Behind a mobile robot's plastic front cover, something firm must hold each side edge of the control panel, so that a hand's push on the display or main switch doesn't bend the cover. Measured from the middle of the lower edge of the panel's recess, across and up its slope, the panel's M4 × 10 screws come at 202 mm across, 9 and 158 mm up, through a 2.28 mm panel plate and the 3 mm cover. Button nuts, about 29 mm across their corners, are centred 183 mm across at 22, 82 and 142 mm up and reach 3 mm behind the cover; a steel cheek 3 mm thick, on edge from 237 to 240 mm across, carries the piece from behind. The other side mirrors the screws and the cheek but has no button nuts, and 200 pieces are needed a year.

After the panel plate and cover, a 10 mm screw has 4.7 mm left. A 4.76 mm plate uses all of that as thread without letting the tip stand out. S355 is laser-cut, tapped M4 and welded to the cheek.

The strap runs from 197 to 243 mm across. The outer edge passes the cheek by 3 mm, which leaves a ledge for the weld. The inner edge would touch the button nuts, which reach about 197.5 mm, so it steps back to 201 mm between the two screws. At the screws the full width stays, with 5 mm from hole centre to edge.

It is flat with through threads, so the same piece turned over fits the other side.

CAD program (CadQuery, mm):

```python
"""Panel strap. Lies behind the cover under one edge of the panel, whose screws go into it."""

import cadquery as cq

PLATE_5 = 4.76
PANEL_SCREWS = [(u, v) for u in (-202, 202) for v in (9, 158)]
STRAP_U = (197, 243)
STRAP_V = (4, 164)
STRAP_RELIEF = (201, 14, 150)

(inner, outer), (low, high), (relief, start, end) = STRAP_U, STRAP_V, STRAP_RELIEF
strap = (
    cq.Workplane("XY")
    .polyline([(inner, low), (outer, low), (outer, high), (inner, high), (inner, end + 2), (relief, end), (relief, start + 2), (inner, start)])
    .close()
    .pushPoints([(u, v) for u, v in PANEL_SCREWS if u > 0])
    .circle(4 / 2)
    .extrude(PLATE_5)
)

result = strap
```
